- Closes the front or rear of a robot's base between two corner pieces, which begin 178 mm either side of the middle.
- Datum: top of the floor plate, at the middle of its end edge. The outer face stands flush with that edge.
- The plate has 4.5 mm holes for M4 screws from below, at 85 and 150 mm either side and 46 mm in.
- A block 124 mm wide and 60 mm high stands 5 to 25 mm inside the edge. Its contacts, 64 mm wide and 19 to 55 mm up, must stay open to the outside.
- A bumper outside the edge rises 19 mm above the plate. The cabinet wall above ends at 165 mm, and a laser scanner's plane lies at 154.5 mm.
- The panel must come off outward with the robot on its wheels.
- Indoors, with knocks from feet; 60 a year.

To come off, the panel has to rise 19 mm over the bumper and still pass under the cabinet at 165 mm. I make it 143 mm high, which leaves 3 mm when lifted and keeps it 11 mm below the scanner's plane.

It is 2 mm steel, laser-cut and folded, as 60 a year justify no press tool. Above 121 mm the face slopes inward, which stiffens the long free edge. At the bottom a 55 mm foot lies on the floor plate; four clinch nuts in it take the screws from below, so none show.

One notch runs through foot and face. At the foot it is 132 mm wide and clears the block by 4 mm a side. In the face it narrows to 76 mm at 58 mm height, so the contacts stay open and the block's upper corners are covered.

The model, in CadQuery:

```python
"""End skirt."""

import math
import cadquery as cq

SKIRT_T, SKIRT_H, SKIRT_RISE, SKIRT_LIP, SKIRT_FOOT, SKIRT_SCREW = 2, 121, 21, 36, 55, 46
END_SKIRT_L = 336
END_SCREWS_Y = (-150, -85, 85, 150)
NOTCH_FOOT, NOTCH_TOP, NOTCH_H = 132, 76, 58
CLINCH = {3: (4.2, 6.3, 1.5), 4: (5.4, 7.9, 2)}  # self-clinching nuts: hole, body, height

# The lip runs through the middle of the sheet, and its end is square to it.
slope = math.atan2(SKIRT_RISE, SKIRT_LIP - SKIRT_T / 2)
dy, dz = SKIRT_T / 2 * math.sin(slope), SKIRT_T / 2 * math.cos(slope)
miter = SKIRT_T / 2 * math.tan((math.pi / 2 - slope) / 2)

section = [
    (SKIRT_FOOT, 0),
    (0, 0),
    (0, SKIRT_H + miter),
    (SKIRT_LIP - dy, SKIRT_H + SKIRT_RISE + dz),
    (SKIRT_LIP + dy, SKIRT_H + SKIRT_RISE - dz),
    (SKIRT_T, SKIRT_H - miter),
    (SKIRT_T, SKIRT_T),
    (SKIRT_FOOT, SKIRT_T),
]
skirt = cq.Workplane("YZ").polyline(section).close().extrude(END_SKIRT_L / 2, both=True)

# bends: inside, then outside
skirt = skirt.edges("|X").filter(lambda e: abs(e.Center().y - SKIRT_T) < 0.01).fillet(SKIRT_T)
skirt = skirt.edges("|X").filter(lambda e: abs(e.Center().y) < 0.01).fillet(2 * SKIRT_T)

half = [(NOTCH_FOOT / 2, -1), (NOTCH_FOOT / 2, 10), (NOTCH_TOP / 2, NOTCH_H)]
notch = (
    cq.Workplane("XZ")
    .polyline([*half, *((-x, z) for x, z in half[::-1])])
    .close()
    .extrude(SKIRT_FOOT + 1, both=True)
)
screws = (
    cq.Workplane("XY")
    .pushPoints([(u, SKIRT_SCREW) for u in END_SCREWS_Y])
    .circle(CLINCH[4][0] / 2)
    .extrude(SKIRT_T + 0.5)
)

result = skirt.cut(notch).cut(screws)
```
